- Job: outer seal over the gap between the fixed and turning halves of a robot's wrist joint, in misted greenhouse air.
- Datum: the flange's face at one side of the gap, which runs from 73 to 75 mm diameter.
- Opposite it, 6.8 mm away, stands the housing's face, from 73 to 76 mm diameter.
- In the gap lies a split low-friction sleeve, 74.7 mm outside and 6.6 mm wide. The seal must hold it closed.
- The two faces turn against each other at up to 30 rpm, ±360°.
- Screws lie under the sleeve, so the seal must come off and go back on without taking the joint apart.
- Annual quantity: 450.

An endless band that stretches over the joint meets the access need without a seam, so this is a compression-moulded ring of nitrile rubber.

Its bore is 74.2 mm on a 74.7 mm sleeve. That 0.7% of stretch keeps the sleeve closed without pressing it hard onto its track. The section is 1.25 mm thick.

The ring is 7.1 mm wide in a 6.8 mm gap, so its edges press on both faces with 0.3 mm of squeeze. One edge rubs as the joint turns, at about 0.12 m/s.

The weak spot is the flange. Its face ends at 75 mm diameter, so only 0.15 mm of it lies under the fitted ring. The housing's side has 0.65 mm. Spray tests must show whether the narrow edge seals.

The part in FreeCAD (millimetres):

```python
"""Small flat ring."""

import FreeCAD as App
import Part
from FreeCAD import Vector

SMALL = dict(out=46.65, plate=2.65, bright=1.85, step=73, slide_wall=0.8)
MOUTH_STEP = 1
RING_STRETCH = 0.5
RING_BITE = 0.3
SPANNER_SLIT = 5  # from a keyhole plate to the housing, for a spanner 4 thick

end = SMALL["out"] - SMALL["plate"] - SPANNER_SLIT
ring_gap = SMALL["out"] - SMALL["bright"] - end + MOUTH_STEP


def flat_ring(s):
    """Stretched over the slide ring; it is wider than its gap, so its edges seal on the flange and on the housing."""
    seat = s["step"] + 0.1 + 2 * s["slide_wall"]
    bore, outside = seat - RING_STRETCH, seat + 2
    width = ring_gap + RING_BITE
    body = Part.makeCylinder(outside / 2, width)
    return body.cut(Part.makeCylinder(bore / 2, width + 2, Vector(0, 0, -1)))


result = flat_ring(SMALL)
Part.show(result)
```
